The mains parts of a freezer sit in an open steel box in its base, below pipes that may drip. The box needs a lid that is fitted last, from behind, and comes off only with a tool.

Sizes in mm, from the middle of the box's floor:
- The box is 250 wide and 266 deep outside. Its front and side walls are 90 high, the back wall 88.5.
- The back wall has pilot holes for 3.5 tapping screws at x = −40 and 90, 80 up.
- On the back wall the mains inlet's flange reaches 71 up. Cable grommets in the front and left walls reach 61 up.
- Drips must not run in at the rim, and no live part may be touched.
- The air round it is warm.
- 2,000 lids are needed a year.

A shallow tray turned upside down does it: 1 mm galvanised sheet with a flange on all four sides. The zinc is enough protection inside the base, so it isn't painted.

The flanges are 16 mm high and reach 15 mm down past the rim, so drips that run down them fall outside the box. They end 75 mm up, clear of the inlet's flange by 4 mm and of the grommets by 14 mm. To slide the lid on from behind, one lifts it by little more than 15 mm.

Inside, it has 1.5 mm of play at the sides and the front, which takes up bending errors. At the back it lies against the wall, so the two screws pull metal on metal and don't bend the flange. Their holes are 4.5 mm. The back flange runs on to both corners as the front one does, 251 mm long. Wherever it was missing, the sheet would end 1 mm short of the back wall's outer face, right over the wall's top edge, and a drip could run in on to the mains parts.

It is laser cut and folded on a brake.

The part in build123d (millimetres):

```python
"""Box lid, drawn upside down: z = 0 is its top face, which lies 91 up on the box, and x runs the other way than in the box."""

from build123d import *

BOX = (250, 266, 90)
INLET_AT = (-85, 40)
ROCKER_AT = (20, 55)
CUT, LOW = Mode.SUBTRACT, (Align.CENTER, Align.CENTER, Align.MIN)
BACKWARD = Rot(-90, 0, 0)


def block(x0, x1, y0, y1, z0, z1, mode=Mode.ADD):
    with Locations((x0, y0, z0)):
        Box(x1 - x0, y1 - y0, z1 - z0, align=Align.MIN, mode=mode)


def rods(places, d, length, mode=Mode.ADD):
    with Locations(*places):
        Cylinder(d / 2, length, align=LOW, mode=mode)


def outline(*corners):
    """A polygon; a third number rounds that corner."""
    with BuildSketch() as shape:
        Polygon(*[c[:2] for c in corners], align=None)
        for x, y, r in (c for c in corners if len(c) > 2):
            fillet(shape.vertices().sort_by_distance((x, y, 0))[0], r)
    return shape.sketch


def strip(t, *line):
    """The section of a bent sheet that lies left of a line; a third number is an inside radius other than t."""
    left = [Vector(a[1] - b[1], b[0] - a[0]).normalized() for a, b in zip(line, line[1:])]
    near, far = [], []
    for corner, a, b in zip(line, left[:1] + left, left + left[-1:]):
        other, r, turn = Vector(corner[:2]) + (a + b) * (t / (1 + a.dot(b))), (*corner, t)[2], a.cross(b).Z
        near.append((*corner[:2], r + t * (turn > 0))[:3 if turn else 2])
        far.append((other.X, other.Y, r + t * (turn < 0))[:3 if turn else 2])
    return outline(*near, *far[::-1])


def tray(w, d, t, front=0, right=0, back=0, left=0):
    """A sheet on z = 0 with flanges folded up. A flange is its height, or its height and how far it stops short of the corners."""
    x0, x1, y0, y1 = 2 * t * bool(left) - w / 2, w / 2 - 2 * t * bool(right), 2 * t * bool(front) - d / 2, d / 2 - 2 * t * bool(back)
    with BuildPart() as sheet:
        block(x0, x1, y0, y1, 0, t)
        for rim, turn, out, start, end in ((right, 0, w / 2, y0, y1), (back, 90, d / 2, -x1, -x0), (left, 180, w / 2, -y1, -y0), (front, 270, d / 2, x0, x1)):
            if rim:
                high, short = rim if isinstance(rim, tuple) else (rim, 0)
                extrude(Rot(0, 0, turn) * Plane.XZ.offset(short - end).location * strip(t, (out - 4 * t, 0), (out, 0), (out, high)), end - start - 2 * short)
    return sheet.part


INLET, ROCKER, *LID_SCREWS = (Pos(x, BOX[1] / 2, z) * BACKWARD for x, z in (INLET_AT, ROCKER_AT, (-40, 80), (90, 80)))

with BuildPart() as lid:
    with Locations((0, -0.75)):
        add(tray(BOX[0] + 5, BOX[1] + 3.5, 1, 16, 16, 16, 16))
    rods([Pos(-p.position.X, BOX[1] / 2, BOX[2] + 1 - p.position.Z) * BACKWARD for p in LID_SCREWS], 4.5, 1, CUT)

result = lid.part
```
